A tipping tray turns on one shaft, which must also bring the drive's torque to the tray's two arms. Positions are along the shaft from its middle:

- Plain polymer bushes for a 14 mm h9 shaft are centred at ±131 mm.
- The arms' hubs, 24 mm in diameter, lie from 137.5 to 150.5 mm at each end.
- A drive lever with a 24 mm hub lies from 110 to 122 mm, on one side only.
- Arms and lever have 14.03 mm bores and are each crossed by a 5 mm hole in mid-hub. Seen from the lever's end of the shaft, the lever's hole is turned 47° counter-clockwise from those of the arms.

The tray swings 50° and back at every parcel. Torque is 20 N m in work and 35 N m if the tray jams in mid-stroke. No grease may be needed. Yearly need: 3,000.

The bushes ask for 14 mm h9, which is a stock size. I saw C45 bar to 302 mm and leave its drawn surface as the bearing surface. The ends are only faced and given a 0.6 mm chamfer, so that they enter the bushes without scraping them. Each end stands 0.5 mm out of its hub.

Torque passes through 5 mm spring pins. Three cross holes at −144, 116 and 144 mm receive them. They are drilled in one jig, because the 47° between lever and arms sets the tray's angle to its drive, and the two arm holes must agree or the tray would be twisted.

A cross hole is the weakest section. With about 355 mm³ of torsional modulus left there, 35 N m gives about 99 MPa, which C45 carries. The pin is blackened, which adds almost nothing to its diameter.

The part in CadQuery (millimetres):

```python
"""Hinge pin."""

import math
import cadquery as cq


def polar(r, degrees, x=0, y=0):
    return x + r * math.cos(math.radians(degrees)), y + r * math.sin(math.radians(degrees))


TILT = 50
PIN_D = 14
BLOCK_X = 124
BLOCK_T = 12
END_PLAY = 0.5
ARM_HUB_L = 13
ARM_HUB_X = BLOCK_X + BLOCK_T + 1 + END_PLAY
PIN_END = ARM_HUB_X + ARM_HUB_L + 0.5
LEVER_ANGLE = 277
LEVER_T = 12
TILT_OUTPUT_L = 25
CRANK_T = 20
BALL_W = 9
SPACER_L = 6
SPACER_SUNK = 2
FRAME_X = 68
CRANK_X = FRAME_X + TILT_OUTPUT_L - CRANK_T
BALL_OFF = SPACER_L - SPACER_SUNK + BALL_W / 2
LINK_X = CRANK_X + CRANK_T + BALL_OFF


def facing(origin, way):
    """A place whose Z points that way."""
    return cq.Plane(origin=origin, normal=way)


LEG_ANGLE = 180 + TILT
CROSS_PINS = [*[(end * (ARM_HUB_X + ARM_HUB_L / 2), LEG_ANGLE - 90) for end in (1, -1)], (LINK_X + BALL_OFF + LEVER_T / 2, LEVER_ANGLE - 90)]  # arms and lever: x and direction
SPRING_PIN_D = 5  # nominal diameter: that of the drilled hole

pin = (
    cq.Workplane("XY")
    .circle(PIN_D / 2)
    .extrude(PIN_END, both=True)  # h9 bar
    .faces("<Z or >Z")
    .edges()
    .chamfer(0.6)
)
for x, way in CROSS_PINS:
    pin = pin.cut(
        cq.Workplane(facing((0, 0, x), (*polar(1, way), 0)))
        .circle(SPRING_PIN_D / 2)
        .extrude(PIN_D, both=True)
    )

result = pin
```
